Wanted: the push button that holds a pool robot's lid shut and frees it with one finger, at about 5 N. 40,000 a year; always wet.

Datum: the robot's middle, at the height of the button's centre; x sideways, y outward, z up, mm.

- Shell: window 42.6 x 38.6, corner radius 11.3, outer face near y 186. Guide ribs beside it, x ±21.4 to ±23.4, end at y 168 and can stop outward motion.
- Lid: two catch bars come down from above at x ±32, y 170.8 to 173. Each has a window 5.6 wide, from z 8 to 13.5. The lid must snap shut without touching the button.
- Chassis: wall at y 154.8, with a slot 8.2 wide at this height, open upward.
- Spring: 12 outside, 0.8 wire, standing on that wall; about 30 long in place.

Travel is 4 inward, then a firm stop.

The button slides in its window and its catches rub on the lid, wet and without grease. Acetal does both well, and moulding makes face, catches and stops in one piece.

The face is a cup with 2 mm walls that fills the window and tapers outward by 0.6°. Three ridges give the finger grip. Behind it, a wing on each side lands on the shell's guide ribs at y 168, so the button can't fall out.

Each wing carries a barb, 4.4 mm wide for the 5.6 mm window. It reaches y 173, so it overlaps the bar by 2.2 mm, and 4 mm of travel frees it with 1.8 to spare. The barb's top slopes at about 43°, so a closing lid pushes the button in by itself.

Two posts meet the chassis after 4 mm. A hollow stem, 8.6 mm thick at its root and about 8 at the chassis, holds the spring in line and runs in the chassis's slot.

The model, in CadQuery:

```python
"""Button. Here outward is -Y, and the button's centre, the brief's z = 0, lies at z = BUTTON_Z."""

import math
import cadquery as cq

DRAFT, LEAN = 1.0, 0.6  # usual draft; least draft, on deep walls and in bores
BUTTON_Z, BUTTON_TRAVEL = 180, 4
STAPLE_X = 32
STAPLE_Y = 173
CATCH_Z = 188
BUTTON_W, BUTTON_H, BUTTON_R, BUTTON_Y, BUTTON_WALL = 42, 38, 11, 186.8, 2
WING_Y, WING_TOP, STEM_D, STEM_Y = 168, 194, 8, 150.5
END_Y = 155.5


def slope(angle):
    return math.tan(math.radians(angle))


def facing(y, x=0, z=BUTTON_Z):
    """A sketch plane (x, z) that faces -Y."""
    return cq.Workplane("XZ", origin=(x, y, z))


def oblong(width, height, r):
    return cq.Sketch().rect(width, height).vertices().fillet(r)


def button_outline(more=0):
    return oblong(BUTTON_W + 2 * more, BUTTON_H + 2 * more, BUTTON_R + more)


def make_button():
    button = (
        facing(-WING_Y + 2)
        .placeSketch(button_outline(0.15))
        .extrude(BUTTON_Y - WING_Y + 2, taper=LEAN)
        .faces("<Y")
        .edges()
        .fillet(1)
    )

    # Wings stop it on the shell's guides and carry the barbs
    x0, x1 = BUTTON_W / 2 - 1.5, STAPLE_X + 4
    z0, z1 = BUTTON_Z - 10, WING_TOP
    wing = (
        facing(-WING_Y + 2, (x0 + x1) / 2, (z0 + z1) / 2)
        .placeSketch(oblong(x1 - x0, z1 - z0, 1.5))
        .extrude(2)
    )
    barb = (
        cq.Workplane("YZ", origin=(STAPLE_X - 2.2, 0, 0))
        .polyline([
            (-WING_Y + 1, CATCH_Z + 0.4),
            (-STAPLE_Y, CATCH_Z + 0.5),
            (-STAPLE_Y, CATCH_Z + 1.2),
            (-WING_Y, CATCH_Z + 5.8),
            (-WING_Y + 1, CATCH_Z + 5.8),
        ])
        .close()
        .extrude(4.4)
    )
    stop = (
        cq.Workplane("ZX", origin=(BUTTON_W / 2 + 5, -WING_Y + 1, BUTTON_Z))
        .circle(3.6 / 2)
        .extrude(WING_Y - 1 - end_wall(BUTTON_Z - 1.8) - BUTTON_TRAVEL, taper=DRAFT)
    )
    side = wing.union(barb).union(stop)
    button = button.union(side).union(side.mirror("YZ"))

    cavity = (
        facing(-WING_Y + 2)
        .placeSketch(button_outline(0.15 - BUTTON_WALL))
        .extrude(BUTTON_Y - WING_Y + 2 - BUTTON_WALL, taper=LEAN)
    )
    stem = (
        cq.Workplane("ZX", origin=(0, -BUTTON_Y + 1, BUTTON_Z))
        .circle((STEM_D + 0.6) / 2)
        .extrude(BUTTON_Y - 1 - STEM_Y, taper=LEAN)
    )
    bore = facing(-STEM_Y).circle(5 / 2).extrude(BUTTON_Y - BUTTON_WALL - STEM_Y, taper=LEAN)
    button = button.cut(cavity).union(stem).cut(bore)

    for w, z in ((6, 11), (5, 7), (4, 3)):  # finger ridges
        ridge = (
            facing(-BUTTON_Y + 0.2, z=BUTTON_Z + z + 0.7)
            .placeSketch(oblong(2 * w, 1.4, 0.6))
            .extrude(0.6)
        )
        button = button.union(ridge)
    return button


def end_wall(z):
    """The outer face of the chassis's end wall, behind the button."""
    return END_Y - (z - 115) * slope(LEAN)


result = make_button()
```
